Between the two rings of an outdoor slewing bearing there is an open gap that has to keep grease in and rain and dust out. Heights are from the fixed inner ring's flat top, which reaches out to 347 mm. Screw and pin holes in that top lie within 312 mm. The turning outer ring has a groove 355 mm in diameter, from 1 to 4 mm up; its bore is 349 mm below the groove and 342.5 mm above. The ring turns at 1 rpm at most, at -30 to +60 C. Once a year new grease is pumped in, and the old must get out here without pushing the seal from its place.

The groove in the turning ring can hold the seal, and the fixed ring's top offers a flat track, so the lip works axially and small errors in roundness don't matter. NBR stands the grease, and the ring is compression moulded in one piece.

The foot is 3.7 mm high at its barbs in a 3 mm groove, and 0.2 mm larger in radius, so it grips without glue. From it a sloping web about 1.4 mm thick reaches inward to a lip at 327.5 mm diameter. That keeps the lip outside the screw and pin holes, which would cut it.

Free, the lip hangs 0.8 mm below the track, and this bend presses it down. Because it slopes inward and down, grease from behind lifts it and escapes, while water from above presses it shut. The lip ends in a 1 mm flat, and the mould parts above the lip, so no flash lies on the sealing edge.

The part in build123d (millimetres):

```python
"""Inner seal. Its lip bears on the inner ring's top, z = 0."""

from build123d import *

RACE_D = 348
RING_BORE = 342.5
RACE_BORE, LIP_GROOVE_D, LIP_GROOVE_Z = RACE_D + 1, 355, (72.5, 75.5)
INNER_TOP = 71.5


def ring_of(*section):
    with BuildPart() as ring:
        with BuildSketch(Plane.XZ):
            Polygon(*section, align=None)
        revolve(axis=Axis.Z)
    return ring.part


low, high = (z - INNER_TOP for z in LIP_GROOVE_Z)
foot, barb, wall = LIP_GROOVE_D / 2 + 0.2, RACE_BORE / 2 + 1.2, RING_BORE / 2

result = ring_of((barb - 1.2, low + 0.4), (barb, low - 0.35), (barb + 0.3, low - 0.35), (foot, low + 1), (foot, high - 1), (barb + 0.3, high + 0.35), (barb, high + 0.35),
               (barb - 1.2, high - 0.4), (wall - 1.5, high - 0.4), (wall - 7.5, 0.4), (wall - 7.5, -0.8), (wall - 6.5, -0.8), (wall - 2, low + 0.8))
```
